Six screw heads and a parting line lie open where a robot's forearm meets its wrist. They need a cover that keeps splashes out and that a technician can take off without tools.

The seat is a plain cylinder, 54 mm across. On each side a shoulder rises to 55 mm, and the two shoulders are 7.0 mm apart. The screw heads are flush with the seat or just below it. Nothing turns here. During service the cover waits on the 55 mm tube beside the seat, so it has to go over that. It may stand up to 1.5 mm above the shoulders. Hands, cleaning cloths and a little oil will touch it. One is needed per arm, 2,500 a year.

A plain elastic band does the job: no fastener, and it rolls off by hand. NBR stands oil, and the closed ring is pressed and cured in a shut mould, which leaves no joint to leak.

The bore is 53.5 mm, 1% under the seat, so the band grips lightly. Waiting on the 55 mm tube stretches it by only 3%.

The body is 7 mm wide and fills the space between the shoulders. A lip 0.1 mm high runs round each edge near the bore, which makes the free ring 7.2 mm wide there. Both lips are squeezed against the shoulders, and that closes the path for water on both sides of the screws. The squeeze is just under 3%, and the lips are kept this low because a band 1.5 mm thick bows outward across that space from about 4%. Lips of 0.6 mm would press 8.2 mm of rubber into 7.0 mm, a squeeze of 15%. The band's middle would then lift about 1 mm off the seat and stand some 2 mm above the shoulders, where 1.5 mm is allowed. The free width over the lips must be held to 7.2 ± 0.1 mm, a fine tolerance for moulded rubber: at 7.1 mm the lips still press, and at 7.3 mm the squeeze only just reaches 4%.

Outside it measures 56.4 mm, about 1 mm above the shoulders once it lies flat on the seat: enough to get a fingertip behind it.

CAD program (FreeCAD, mm):

```python
"""Tube flat ring."""

import math
import FreeCAD as App
import Part
from FreeCAD import Vector

RING_T, RING_STRETCH, RING_LIP = 1, 0.01, 0.1  # higher lips would bow the band off its seat
SCREW_RING_W = 7
WRIST_1_PORT_R = 28


def chamfered(corners):
    """An outline from corners (r, z); a third number chamfers that corner."""
    points = []
    for before, (r, z, *size), after in zip([corners[-1], *corners], corners, [*corners[1:], corners[0]]):
        for other in (before, after) if size else ():
            share = size[0] / math.dist((r, z), other[:2])
            points.append((r + (other[0] - r) * share, z + (other[1] - z) * share))
        if not size:
            points.append((r, z))
    return points


def half_section(corners):
    """The half section of a round piece about the Z axis."""
    points = [Vector(r, 0, z) for r, z in chamfered(corners)]
    return Part.Face(Part.makePolygon(points + points[:1]))


def flat_ring_outline(r, width):
    """A band with a lip on each edge, which presses on the shoulder beside it."""
    bore, half = (r - RING_T) * (1 - RING_STRETCH), width / 2
    upper = [(r + 0.2, half, 0.3), (r - 0.3, half), (r - 0.7, half + RING_LIP), (bore, half + RING_LIP)]
    return [(x, -z, *edge) for x, z, *edge in upper[::-1]] + upper


corners = flat_ring_outline(WRIST_1_PORT_R, SCREW_RING_W)

result = half_section(corners).revolve(Vector(0, 0, 0), Vector(0, 0, 1), 360)
Part.show(result)
```
